A thin steel strip, 37 mm wide, seals the slot of a linear axis and arches through the moving slide. This cover closes the slide over the arch. Heights count from the top of the flat strip.

- The strip's arch peaks at 9.5 in the middle and lies flat again about 44.7 mm to each side.
- The cover must lay the strip down at both ends of the slide, which is 89 mm long, and leave no gap of 1 mm.
- It rests on two ledges at height 10.1, from y = ±21 to ±23.5, which end at x = ±41.2.
- Four catches face down at height 4.4, at x = ±20 behind the ledges, each 7 mm wide.
- Six bosses, 7.6 mm in diameter, stand at x = 0 and ±29, y = ±24.5.
- The load's mounting face is at 12.4 and must stay clear.
- It comes off without damage for strip changes.
- Speed 1.3 m/s; 3,000 a year.

The cover rubs on steel and has to snap on and off, so it is injection-moulded in acetal, which slides well and bends without cracking.

The roof is 2 mm thick and lies on the ledges. It clears the strip's peak by 0.6 mm and ends 0.3 mm below the mounting face. At each end an apron, 2 mm thick, reaches down as a lip to 0.4 mm above the strip. That lays the strip flat and keeps the gap under 1 mm. The roof's edges are scalloped round the six bosses. The radius inside, between roof and apron, is only 0.5 mm, so it starts at x = ±41.4, just beyond the ends of the ledges. A radius of 1.5 mm would overlap them and hold the roof up to 0.2 mm high. Outside, the edge has a radius of 2.5 mm, which keeps the wall 2 mm thick round the corner.

Four hooks, 5 mm wide and about 1.2 mm thick at the root, catch with 0.7 mm barbs. Snapping in strains them by about 3 %. The barbs slope at 45°, so a blade lifts the cover off again. A side core for each side of the mould forms the hooks.

CAD program (build123d, mm):

```python
"""Slide cover. z counts from the underside of the axis's profile; the top of the flat strip is at z = 59.6."""

import math
from build123d import *

WIDTH = 60
SHUT_OFF_DRAFT = 3  # cast and moulded sides lean by their draft
BED_Z = 59.5
SLIDE_L = 89
SLIDE_Z = 60.5
SLIDE_HOLE_X = 29
SLIDE_HOLE_Y = 24.5
SLIDE_BOSS_R = 3.8
SLIDE_HOLES = [(k * SLIDE_HOLE_X, side * SLIDE_HOLE_Y) for k in (-1, 0, 1) for side in (-1, 1)]
LEDGE_Y, LEDGE_Z, RIM_Y = 20.5, 69.7, 23.5
HOOK_X, HOOK_W, HOOK_T, HOOK_Z, BARB = 20, 5, 1.1, 64, 0.7
COVER_T, COVER_GAP, COVER_EDGE_R = 2, 0.2, 2.5  # leaves a radius of 0.5 inside, clear of the ledges' ends
HOOK_Y, LIP_GAP = LEDGE_Y + 0.15, 0.4
STRIP_W = 37
STRIP_T = 0.1
UP = (Align.CENTER, Align.CENTER, Align.MIN)


def downward(z):
    return Plane((0, 0, z), x_dir=(1, 0, 0), z_dir=(0, 0, -1))


def drafted(outline, depth, angle, radius=0):
    """A prism that narrows away from its outline, with its far edges rounded."""
    prisms = []
    for face in outline.faces():
        base = Plane(face)
        with BuildPart() as prism:
            extrude(face, depth)
            draft([side for side in prism.faces() if abs(side.normal_at().dot(base.z_dir)) < 0.5], base, angle)
            if radius:
                fillet(prism.edges().group_by(Axis(base.origin, base.z_dir))[-1], radius)
        prisms.append(prism.solid())
    return Part(prisms)


def pins(plane, places, d, depth, angle):
    """Drafted round bosses or core pins."""
    with BuildPart() as pin:
        with Locations(plane), Locations(*places):
            Cone(d / 2, d / 2 - depth * math.tan(math.radians(angle)), depth, align=UP)
    return pin.part


def slab(plane, w, h, r, depth, angle, at=((0, 0),), radius=0):
    """Drafted blocks with round corners."""
    with BuildSketch(plane) as outline:
        with Locations(*at):
            RectangleRounded(w, h, r)
    return drafted(outline.sketch, depth, angle, radius)


def slide_cover_outside():
    low, top, end = BED_Z + STRIP_T + LIP_GAP, LEDGE_Z + COVER_T, SLIDE_L / 2 - 0.1
    with BuildPart() as cover:
        add(slab(Plane.XY.offset(low), SLIDE_L, 2 * (RIM_Y - COVER_GAP), 0.8, top - low, SHUT_OFF_DRAFT))
        with BuildSketch(Plane.XZ) as side:
            Polygon((-end, low - 1), (end, low - 1), (end - 0.7, top), (0.7 - end, top), align=None)
            fillet(side.vertices().group_by(Axis.Y)[-1], COVER_EDGE_R)
        extrude(amount=WIDTH, both=True, mode=Mode.INTERSECT)
        add(pins(downward(top), SLIDE_HOLES, 2 * SLIDE_BOSS_R + 0.8, top - low, SHUT_OFF_DRAFT), mode=Mode.SUBTRACT)
    return cover.part


def slide_cover_room():
    """The hollow between the two aprons."""
    inner = SLIDE_L / 2 - COVER_T
    with BuildPart() as room:
        with BuildSketch(Plane.XZ) as section:
            Polygon((-inner, BED_Z - 1), (inner, BED_Z - 1), (inner - 0.6, LEDGE_Z), (0.6 - inner, LEDGE_Z), align=None)
            fillet(section.vertices().group_by(Axis.Y)[-1], COVER_EDGE_R - COVER_T)
        extrude(amount=WIDTH, both=True)
        # Only the lips reach down to the strip
        for side in (-1, 1):
            with BuildSketch(Plane.YZ):
                Polygon((side * (STRIP_W / 2 - 1), BED_Z - 1), (side * WIDTH, BED_Z - 1), (side * WIDTH, SLIDE_Z), (side * STRIP_W / 2, SLIDE_Z), align=None)
            extrude(amount=SLIDE_L, both=True)
    return room.part


# The barbs slope at 45 degrees, so that a blade lifts the cover off again
hook = [(HOOK_Y - HOOK_T - 0.15, LEDGE_Z), (HOOK_Y - HOOK_T + 0.1, HOOK_Z - 2.5), (HOOK_Y - 0.2, HOOK_Z - 2.5), (HOOK_Y + BARB, HOOK_Z - BARB - 0.3), (HOOK_Y + BARB, HOOK_Z - BARB),
        (HOOK_Y, HOOK_Z), (HOOK_Y, LEDGE_Z)]
with BuildPart() as cover:
    add(slide_cover_outside())
    add(slide_cover_room(), mode=Mode.SUBTRACT)
    for side in (-1, 1):
        with BuildSketch(Plane.YZ.offset(-HOOK_X), Plane.YZ.offset(HOOK_X)):
            Polygon(*[(side * y, z) for y, z in hook][::side], align=None)
        extrude(amount=HOOK_W / 2, both=True)

result = cover.part
```
